A toy puppy's leg hangs on this piece, which joins it to the drive through the wall of the body. Along the leg's axis, in mm from the toy's middle: a driven 7 mm square ends at 41.5, its lever's face lies at 31.8, the body wall runs from 38.4 to 40.4 with a 14.7 mm arch that the back of the body closes from above, and the leg has a 14.1 mm bore with a floor from 45.2 to 47.6. That floor has a 7.2 mm hole and six notches with 60° flanks, out to 6.6 mm radius. A 10 mm spring, 8 mm long, presses it on with 37 N, or 48 N when lifted 1 mm, under a 3 × 10 mm flange screw. The leg should click round at about 0.75 N m, swing 12° each way and resist a 90 N outward pull. Each toy has four; plan for 400,000 a year.

Teeth that ride over each other and a barrel that turns in a wall both want a hard, slippery plastic, so the hub is moulded in acetal.

The barrel is 14 mm in diameter and fills the leg's bore. A 7.15 mm square socket takes the drive and leaves nearly 2 mm of wall at its corners. On the shoulder stand six teeth, 1.1 mm high with 60° flanks. They let go at about 48 N × 5 mm × tan 72° = 0.74 N m, with 12° taken for friction. A 7 mm stud rises through the leg's floor and carries spring and screw; its 2.4 mm pilot is 10.6 mm deep.

To keep the leg in, a lug 8 mm wide and 2.6 mm thick reaches to 9.5 mm radius, past the 7.35 mm edge of the arch. It lies 0.6 mm inside the wall, so the leg plugs in with the back off and is trapped once it closes. A 90 N pull shears 8 × 2.6 mm at 4.3 MPa.

The model, in CadQuery:

```python
"""Leg hub. It carries the leg on its detent and plugs onto a coupler. The back closes over its barrel, outside the lug, and so keeps the leg in."""

from math import cos, degrees, radians, sin, tan
import cadquery as cq

DRAFT = 0.6
BIG_STUD_D = 7
BIG_PILOT_D = 2.4
BIG_PILOT_DEEP = 10.6
SLIP = 0.15
LEVER_Z = (28.6, 31.8)
HUB_SQUARE = 7
COUPLER_END_Z = 41.5
BARREL_D = 14
HUB_SEAT_Z = 45.2
HUB_LUG, HUB_LUG_Z = (9.5, 8), (35.2, 37.8)  # reach and width
DETENT_HIGH, DETENT_FLOOR, DETENT_GAP = 1, 2.4, 0.1
DETENT_SPRING = dict(wire=1.2, outer=10, active_coils=2.5, free_length=11.5, fitted_length=8)  # 37 N, and 48 N when lifted
HUB_DETENT = (6, 6.5, 60)  # teeth, radius and flank: a leg clicks round at 0.75 N m, and its linkage bears 3
DETENT_LONG = DETENT_FLOOR + DETENT_SPRING["fitted_length"]


def polar(r, angle):
    return r * cos(radians(angle)), r * sin(radians(angle))


def turned(profile):
    """A round body from its (radius, height) points."""
    return cq.Workplane("XZ").polyline(profile).close().revolve(360, (0, 0), (0, 1))


def narrowing(flank, radii):
    return degrees(2 / (sum(radii) * tan(radians(flank))))


def detent_teeth(detent):
    """The teeth of a detent; z = 0 is the face of the notched floor."""
    count, radius, flank = detent
    inner, height = BIG_STUD_D / 2 - 0.4, DETENT_HIGH + DETENT_GAP
    tip = 6
    half = tip + narrowing(flank, (BIG_STUD_D / 2, radius)) * height

    def outline(span):
        return [polar(inner / 2, -span), polar(radius * 1.3, -span), polar(radius * 1.3, span), polar(inner / 2, span)]

    ring = cq.Workplane("XY", origin=(0, 0, -DETENT_GAP - 1)).circle(radius).circle(inner).extrude(height + 2)
    tooth = (
        cq.Workplane("XY", origin=(0, 0, -DETENT_GAP))
        .polyline(outline(half)).close()
        .workplane(offset=height)
        .polyline(outline(tip)).close()
        .loft(ruled=True)
        .intersect(ring)
    )
    return [tooth.rotate((0, 0, 0), (0, 0, 1), 360 * k / count) for k in range(count)]


def detent_stud(detent):
    """What stands on a detent's shoulder: the teeth, and the stud that carries the floor and the spring."""
    root, lead = BIG_STUD_D / 2, 0.5
    tip = root - (DETENT_LONG + DETENT_GAP - lead) * tan(radians(DRAFT))
    stud = turned([(0, -DETENT_GAP), (root, -DETENT_GAP), (tip, DETENT_LONG - lead), (tip - lead, DETENT_LONG), (0, DETENT_LONG)])
    for tooth in detent_teeth(detent):
        stud = stud.union(tooth)
    return stud


def detent_pilot():
    """A hole with a lead-in, which then narrows by the draft."""
    mouth, lead = BIG_PILOT_D / 2, 0.3
    end = mouth - (BIG_PILOT_DEEP - lead) * tan(radians(DRAFT))
    bottom = DETENT_LONG - BIG_PILOT_DEEP
    return turned([(0, DETENT_LONG), (mouth + lead, DETENT_LONG), (mouth, DETENT_LONG - lead), (end, bottom), (0, bottom)])


r, foot_z, shoulder_z, (low, high) = BARREL_D / 2, LEVER_Z[1] + 0.1, HUB_SEAT_Z - DETENT_GAP, HUB_LUG_Z

barrel = turned([(0, foot_z), (r - 0.55, foot_z), (r - 0.05, foot_z + 0.5), (r, low), (r, high), (r - 0.08, shoulder_z - 0.3), (r - 0.38, shoulder_z), (0, shoulder_z)])

lug = turned([(r - 1, low), (HUB_LUG[0], low), (HUB_LUG[0], high - 0.8), (HUB_LUG[0] - 0.8, high), (r - 1, high)]).intersect(
    cq.Workplane("XY").box(2 * r, HUB_LUG[1], 50, centered=(False, True, False))
)

across = HUB_SQUARE + SLIP
socket = (
    cq.Workplane("XY", origin=(0, 0, foot_z))
    .rect(across + 0.9, across + 0.9)
    .workplane(offset=0.4)
    .rect(across + 0.1, across + 0.1)
    .workplane(offset=COUPLER_END_Z + 1 - (foot_z + 0.4))
    .rect(across - 0.1, across - 0.1)
    .loft(ruled=True)
)

hub = (
    barrel.union(lug)
    .cut(socket)
    .union(detent_stud(HUB_DETENT).translate((0, 0, HUB_SEAT_Z)))
    .cut(detent_pilot().translate((0, 0, HUB_SEAT_Z)))
)

result = hub
```
